Three sight windows on a vacuum pump, 2,400 a year in all, each need a frame that holds the glass in place and can be taken off to change it. The glass, 32 mm in diameter and 4 mm thick, lies flush with the housing's flat face in a 32.5 mm recess, on an O-ring of 2.5 mm cord that must stay squeezed to 1.9 mm and so pushes the glass outward; behind it, a view up to 24 mm wide must stay free. On the tightest side the next part begins 23 mm from the window's axis, and the frame stands in the open on a machine that people handle and wipe down.

Glass and housing face are flush, so a plain flat frame can bear on both. Screwed down until it meets the housing, it sets the O-ring's squeeze at 0.6 mm of 2.5, or 24%, however hard the screws are tightened.

The opening is 26 mm. That covers the glass by 3 mm all round and leaves the 24 mm view free. A 0.8 mm chamfer breaks its edge. The outer edge of the front face stands 6 mm out from the housing, and hands and cloths pass over it. Left sharp, it could cut or snag them, so it has a 0.4 mm chamfer all round.

Four M5 screws stand on a 32.5 mm square, 23 mm from the axis, so their threads in the housing keep about 4 mm of metal to the glass recess. The frame is 45 mm square, which fits the 23 mm on the tight side with 0.5 mm to spare. The heads are countersunk, so that a cloth doesn't catch on them. The cone of a standard M5 head measures up to 10.4 mm, and the countersinks are as wide; in 10 mm ones a head could stand 0.2 mm proud. At 6 mm thickness, 3.55 mm of metal remains below the countersinks.

It is milled from 6061-T6 and painted.

The part in OpenSCAD (millimetres):

```openscad
// Bezel.

$fn = 96;

M5_CLEAR = 5.5;
BEZEL = 45;
BEZEL_T = 6;
BEZEL_SCREWS = 32.5;
BEZEL_SINK = 10.4;  // the largest cone of a standard M5 head
WINDOW_D = 26;
WINDOW_CHAMFER = 0.8;
EDGE_BREAK = 0.4;  // on the front face's outer edge, which hands meet

skirt = 0;
eps = 0.01;

module square_of(pitch) {
    for (x = [-1, 1], y = [-1, 1])
        translate([x * pitch / 2, y * pitch / 2, 0])
            children();
}

module rectangle_rounded(width, height, r) {
    offset(r = r)
        square([width - 2 * r, height - 2 * r], center = true);
}

// Through hole with a 90 degree countersink at the top face
module countersink_hole(r, sink_r) {
    rotate_extrude()
        polygon([
            [0, -eps],
            [r, -eps],
            [r, BEZEL_T - (sink_r - r)],
            [sink_r + eps, BEZEL_T + eps],
            [0, BEZEL_T + eps]
        ]);
}

module bezel() {
    difference() {
        // The hull of a full and a smaller, taller plate chamfers the front edge
        translate([0, -skirt / 2, 0])
            hull() {
                linear_extrude(BEZEL_T - EDGE_BREAK)
                    rectangle_rounded(BEZEL, BEZEL + skirt, 2);
                linear_extrude(BEZEL_T)
                    rectangle_rounded(BEZEL - 2 * EDGE_BREAK, BEZEL + skirt - 2 * EDGE_BREAK, 2 - EDGE_BREAK);
            }
        countersink_hole(WINDOW_D / 2, WINDOW_D / 2 + WINDOW_CHAMFER);
        square_of(BEZEL_SCREWS)
            countersink_hole(M5_CLEAR / 2, BEZEL_SINK / 2);
    }
}

bezel();
```
